Two linear actuators lift a mower's cutting deck. Each one's tail is pinned between a pair of these lugs, which stand on a flat steel rail. Measure from the pin's axis.

- The pin is 8 mm in diameter and goes in by hand.
- The rail's top lies 35 mm below; it is 4 mm S235.
- The tail is 22 mm wide, and the lugs' inner faces stand 23 mm apart.
- The actuator's case begins 29 mm ahead of the pin and is wider than that gap.
- The actuator pushes rearward on its pin, almost level, with 1,200 N at most, shared by the pair. It swings through 3 degrees.
- Outdoors, hosed down.
- Needed: 1,600 a year.

Each lug is a short post with 600 N at its top, so the foot governs. 600 N × 35 mm gives 21 N·m; across a foot 28 mm wide and 4 mm thick that is 40 MPa, low for S235.

The foot isn't centred. It reaches 17 mm behind the pin, the side towards which the actuator pushes, and only 11 mm ahead, well short of the actuator's case. The top is a 10 mm radius round the pin, which leaves 5.8 mm of steel beside the hole. Bearing pressure is 600 / (4 × 8) = 19 MPa.

The hole is 8.4 mm, so that the pin still enters after coating. The lug is laser-cut flat, needs no bend or drilling, and is welded to the rail before the frame is powder-coated.

The part in CadQuery (millimetres):

```python
"""Actuator lug. The pin is at the origin."""

import cadquery as cq

PLATE = 4
RAIL_Z = 330
PIN_PLAY = 0.4  # of a pin in a laser-cut, coated hole
TAIL_PIN = (-92, 365)

low = RAIL_Z - TAIL_PIN[1]
part = (
    cq.Workplane("XY")
    .polyline([(-11, low), (17, low), (9.8, 2), (-10, 0)])
    .close()
    .extrude(PLATE / 2, both=True)
    .union(cq.Workplane("XY").circle(10).extrude(PLATE / 2, both=True))
    .faces(">Z")
    .workplane(origin=(0, 0, 0))
    .hole(8 + PIN_PLAY)
)

result = part
```
